Behind a guide robot's face its head closes with a removable rear half, which also carries the emergency stop. Datum: floor under the drive axle, y to the back.

- It meets the front half at y 174, where the head is about 395 mm wide at the neck, and crowns at about z 1,152. A lip of the front half laps 3.3 mm under the skin.
- M4 threads in the seam's plane: (±170, 965) and (±80, 1,112), as x and z.
- Below, it clears the torso along z = 909 + 0.15 (y - 80).
- Stop button at z 1,063, facing back and up: 22 mm body, 29.5 mm collar. It is struck with the palm.
- Loudspeaker, 57 mm, at z 984; microphone, 9.7 mm, at z 1,137.
- A fan below blows into the head through 36 cm² of open area; the air must leave here.
- 12 a year.

The stop button, loudspeaker and microphone each need a flat seat inside a double-curved skin, and each faces another way. Sintering in PA12 builds them all in one piece, with a 3 mm wall and white paint.

The button gets a sunk flat 34 mm wide, for its 29.5 mm collar, and the standard 22.3 mm hole. A disc inside, 42 mm across, backs it against a blow: it makes up for the 2 mm that the flat is sunk, so the button stands on 3 mm, as thick as the skin elsewhere.

White paint alone would miss one need: an emergency stop's red head must stand on a yellow background (ISO 13850). The paint therefore includes a yellow disc, 60 mm across, round the button's hole. It covers the sunk flat and the skin about it, and seen square on it shows 10 mm wide all round the 40 mm head. It takes a round mask and a second colour, before the button goes in.

Loudspeaker and microphone drop into round rims from inside. Nineteen holes of 5 mm let the sound out, and one of 2.5 mm lets it in.

Air leaves through twelve slots, 56 × 5 mm, in two groups beside the loudspeaker. They open about 33 cm², close to the fan's own 36.

Four posts, 14 mm thick, run from the skin to the seam. Each screw goes in from behind, down a 9 mm well, and its head rests on a floor 4 mm thick. Four screws therefore free the whole half.

The model, in FreeCAD:

```python
"""Head back. With the stop button, loudspeaker, microphone and air outlet"""

import math
import FreeCAD as App
import Part
from FreeCAD import Vector

WALL = 3
SEAM = 0.6  # gap between neighbouring shells
TORSO_Y = 80  # seam between the torso's halves, on its widest line
TORSO_ROWS = [(440, 325, 431, 326), (610, 303, 367, 304), (780, 264, 284, 264), (950, 193, 178, 208)]  # z, half width, length ahead, length behind
TORSO_FULL = (1.8, 2.6)  # fullness ahead and behind
TORSO_DRAFT = 0.025  # of the back half at its seam
NECK_Z, NECK_RISE = 909, 0.15  # the seam under the head, at the torso's seam
HEAD_H, HEAD_BELLY, HEAD_FULL = 231, 8, 2.15  # crown and widest ring above the neck; fullness of the dome
HEAD_Y, HEAD_LEAN = 110, 0.15  # the dome's axis, and how it leans back
HEAD_SEAM_Y = 174
STOP_LATITUDE, SPEAKER_LATITUDE, MIC_LATITUDE = 31, 9, 62  # on the back of the head
BACK_SCREWS, BACK_LUG, BACK_SEAT = ((170, 965), (80, 1112)), 14, 4  # the screws that hold the back of the head: x and z; their lugs' width, and the floor under their heads
CLEAR = {3: 3.4, 4: 4.5, 5: 5.5, 6: 6.6, 8: 9}


def row_at(rows, z):
    """The row at height z, on the smooth curve through all rows."""
    weights = [math.prod((z - b[0]) / (a[0] - b[0]) for b in rows if b is not a) for a in rows]
    return [sum(w * row[k] for w, row in zip(weights, rows)) for k in range(1, len(rows[0]))]


def oval(angle, half, length, full=2):
    """Radius of an oval at an angle from the nose; fullness 2 is an ellipse."""
    a = math.radians(angle)
    return (abs(math.sin(a) / half) ** full + abs(math.cos(a) / length) ** full) ** (-1 / full)


def polar(angle, r, z, y=0):
    a = math.radians(angle)
    return Vector(r * math.sin(a), y - r * math.cos(a), z)


def steps(first, last, count):
    return [first + (last - first) * k / count for k in range(count + 1)]


def torso(angle, z):
    half, ahead, behind = row_at(TORSO_ROWS, z)
    back = abs(angle) > 90
    draft = back * TORSO_DRAFT * math.cos(math.radians(angle)) * math.sin(math.radians(angle)) ** 2
    return polar(angle, oval(angle, half, behind if back else ahead, TORSO_FULL[back]) * (1 + draft), z, TORSO_Y)


def meet(skin, angle, height, rise, y=0):
    """Where the skin meets a plane that has this height at y and rises toward the back."""
    z = height
    for _ in range(14):
        z = height + rise * (skin(angle, z).y - y)
    return skin(angle, z)


def curve(points):
    """Closed smooth curve through the points."""
    spline = Part.BSplineCurve()
    spline.interpolate(Points=points, PeriodicFlag=True, Parameters=[float(k) for k in range(len(points) + 1)])
    return spline.toShape()


def neck(angle):
    return meet(torso, angle if angle <= 180 else angle - 360, NECK_Z, NECK_RISE, TORSO_Y)


def dome(angle, latitude, depth=0):
    """Point of the head: the neck's outline, drawn in toward the crown."""
    a = math.radians(latitude)
    up = HEAD_BELLY + (HEAD_H - HEAD_BELLY - depth) * math.sin(a)
    size = (1 - abs(math.sin(a)) ** HEAD_FULL) ** (1 / HEAD_FULL)
    edge = neck(angle)
    out = Vector(edge.x, edge.y - HEAD_Y, 0)
    point = out * ((out.Length - depth) * size / out.Length) + Vector(0, HEAD_Y + HEAD_LEAN * up, 0)
    return Vector(point.x, point.y, NECK_Z + NECK_RISE * (point.y - TORSO_Y) + up)


def head_body(depth=0):
    rings = [Part.Wire([curve([dome((a + 180) % 360, lat, depth) for a in range(0, 360, 10)])]) for lat in steps(-12, 88, 20)]
    return Part.makeLoft(rings, True, False, False, 8)


def pairs(spots):
    """Each spot and its twin on the other side."""
    return [(side * spot[0], *spot[1:]) for spot in spots for side in (1, -1)]


def dome_place(angle, latitude):
    """On the head, z pointing out of it and x level."""
    along = dome(angle + 1, latitude) - dome(angle - 1, latitude)
    out = along.cross(dome(angle, latitude + 1) - dome(angle, latitude - 1)).normalize()
    across = Vector(0, 0, 1).cross(out).normalize()
    return App.Placement(dome(angle, latitude), App.Rotation(across, out.cross(across), out, "ZXY"))


def shift(z):
    return App.Placement(Vector(0, 0, z), App.Rotation())


def cylinder(place, radius, height, z=0, x=0, y=0):
    """Cylinder along the z of a place, its base at x, y, z there."""
    return Part.makeCylinder(radius, height, Vector(x, y, z)).transformed(place.toMatrix())


def slot(x, z, length, width):
    """Level slot through the back of the head."""
    r = width / 2
    h = length / 2 - r
    y = 220
    a, b = Vector(x - h, y, z - r), Vector(x + h, y, z - r)
    c, d = Vector(x + h, y, z + r), Vector(x - h, y, z + r)
    outline = Part.Wire([
        Part.LineSegment(a, b).toShape(),
        Part.Arc(b, Vector(x + h + r, y, z), c).toShape(),
        Part.LineSegment(c, d).toShape(),
        Part.Arc(d, Vector(x - h - r, y, z), a).toShape(),
    ])
    return Part.Face(outline).extrude(Vector(0, 100, 0))


BACK_SEATS = [App.Placement(Vector(x, HEAD_SEAM_Y, z), App.Rotation(Vector(1, 0, 0), -90)) for x, z in pairs(BACK_SCREWS)]
STOP_SEAT = dome_place(180, STOP_LATITUDE) * shift(-2)
SPEAKER_SEAT = dome_place(180, SPEAKER_LATITUDE) * shift(-10)
MIC_SEAT = dome_place(180, MIC_LATITUDE) * shift(-4)

# the room behind the head's seam and above the neck's
low, high = [Vector(-300, y, NECK_Z + SEAM + NECK_RISE * (y - TORSO_Y)) for y in (HEAD_SEAM_Y, 400)]
room = Part.Face(Part.makePolygon([low, high, Vector(-300, 400, 1300), Vector(-300, HEAD_SEAM_Y, 1300), low]))
room = room.extrude(Vector(600, 0, 0))
head_wall = head_body().common(room).cut(head_body(WALL))

speaker = cylinder(SPEAKER_SEAT, 31.5, 20, -4)
speaker = speaker.cut(cylinder(SPEAKER_SEAT, 28.6, 4, -4)).cut(cylinder(SPEAKER_SEAT, 25, 20, -4))
stop = cylinder(STOP_SEAT, 21, 8, -WALL)
mic = cylinder(MIC_SEAT, 7.5, 10, -4).cut(cylinder(MIC_SEAT, 4.9, 4, -4))
lugs = [cylinder(seat, BACK_LUG / 2, 100) for seat in BACK_SEATS]
seats = Part.makeCompound([speaker, stop, mic] + lugs).common(head_body(1))

head = head_wall.fuse(seats)
head = head.cut(cylinder(STOP_SEAT, 17, 10))  # painted yellow, with the skin round it, 60 across
head = head.cut(cylinder(STOP_SEAT, 22.3 / 2, 20, -10))  # standard hole for 22 mm controls
for seat in BACK_SEATS:
    head = head.cut(cylinder(seat, 4.5, 100, BACK_SEAT))
    head = head.cut(cylinder(seat, CLEAR[4] / 2, BACK_SEAT))
head = head.cut(cylinder(MIC_SEAT, 1.25, 20, -10))

holes = [cylinder(SPEAKER_SEAT, 2.5, 20)]
for radius, count in ((9.5, 6), (19, 12)):
    for k in range(count):
        a = 2 * math.pi * k / count
        holes.append(cylinder(SPEAKER_SEAT, 2.5, 20, 0, radius * math.cos(a), radius * math.sin(a)))
head = head.cut(holes)

slots = [slot(x, z + 10 * (k - 2.5), 56, 5) for x, z in pairs([(80, 990)]) for k in range(6)]
head = head.cut(slots)

result = head
Part.show(result)
```
